An air cylinder's bore is open at the back and needs a plug that also serves as the piston's end stop. Measure from the plug's inner face, toward the rear.

- It sits in a 34 mm seat and is sealed there by an O-ring 31.5 × 1.2.
- The seat ends at a narrow step, 33.2 to 34 mm in diameter, 0.3 mm ahead of the inner face. The plug is pushed onto it while the retaining ring springs in.
- A retaining ring, 1.5 mm thick, bears on it at 3.3 mm. The ring's lugs reach in to about 24.8 mm diameter.
- The housing's rear face is at 7.5 mm; nothing may stand out beyond it.
- An elastic ring on the piston, 16 to 20 mm in diameter, strikes the inner face with up to 3.2 kN.
- Proof pressure is 15 bar.
- It should last 5 million blows at -20 to 80 °C.
- Quantity: 20,000 a year.

Proof pressure puts only 1.36 kN on a 34 mm disc, so the 3.2 kN blow decides the shape. It lands near the middle while the retaining ring holds the rim, and the disc bends.

The flange can be no thicker than 3.3 mm, but there is free depth inside the retaining ring. I use it for a 22 mm boss, 2.1 mm high, which stiffens the centre and still ends 2.1 mm below the housing's face. A 1.2 mm radius joins boss and flange; the ring's lugs leave hardly any room for more.

The O-ring groove, 32.1 mm across and 1.5 mm wide, leaves a 0.8 mm land on the air side and 1.0 mm toward the ring, which takes the load.

It is turned from 6061-T6 bar in one chucking, parted off at the back, and anodised. The inner face stays flat for the piston's elastic ring.

The model, in CadQuery:

```python
"""Rear cover. z = 0 is its inner face, and the rear is toward -z."""

import cadquery as cq

EDGE = 0.3  # broken edges
SEAT_D = 34
FLANGE_T = 3.3
FLANGE_D = SEAT_D - 0.07
FLANGE_EDGE = 0.2  # small, since one side bears on the ring and the other stops on the step
ROOT_R = 1.2  # between flange and boss, where each blow bends the cover; the snap ring's lugs pass no larger one
COVER_GROOVE_D, COVER_GROOVE_W = 32.1, 1.5
COVER_LAND = 0.8  # on the air's side of the O-ring; the thicker land bears on the ring
BOSS_D = 22
COVER_BOSS_H = 2.1  # stiffens the disc inside the snap ring

back = -FLANGE_T - COVER_BOSS_H
cover = (
    cq.Workplane("XZ")
    .moveTo(0, 0)
    .lineTo(FLANGE_D / 2 - FLANGE_EDGE, 0)
    .lineTo(FLANGE_D / 2, -FLANGE_EDGE)
    .lineTo(FLANGE_D / 2, -COVER_LAND)
    .lineTo(COVER_GROOVE_D / 2, -COVER_LAND)
    .lineTo(COVER_GROOVE_D / 2, -COVER_LAND - COVER_GROOVE_W)
    .lineTo(FLANGE_D / 2, -COVER_LAND - COVER_GROOVE_W)
    .lineTo(FLANGE_D / 2, -FLANGE_T + FLANGE_EDGE)
    .lineTo(FLANGE_D / 2 - FLANGE_EDGE, -FLANGE_T)
    .lineTo(BOSS_D / 2 + ROOT_R, -FLANGE_T)
    .tangentArcPoint((-ROOT_R, -ROOT_R))
    .lineTo(BOSS_D / 2, back + EDGE)
    .lineTo(BOSS_D / 2 - EDGE, back)
    .lineTo(0, back)
    .close()
    .revolve(360, (0, 0, 0), (0, 1, 0))
)

result = cover
```
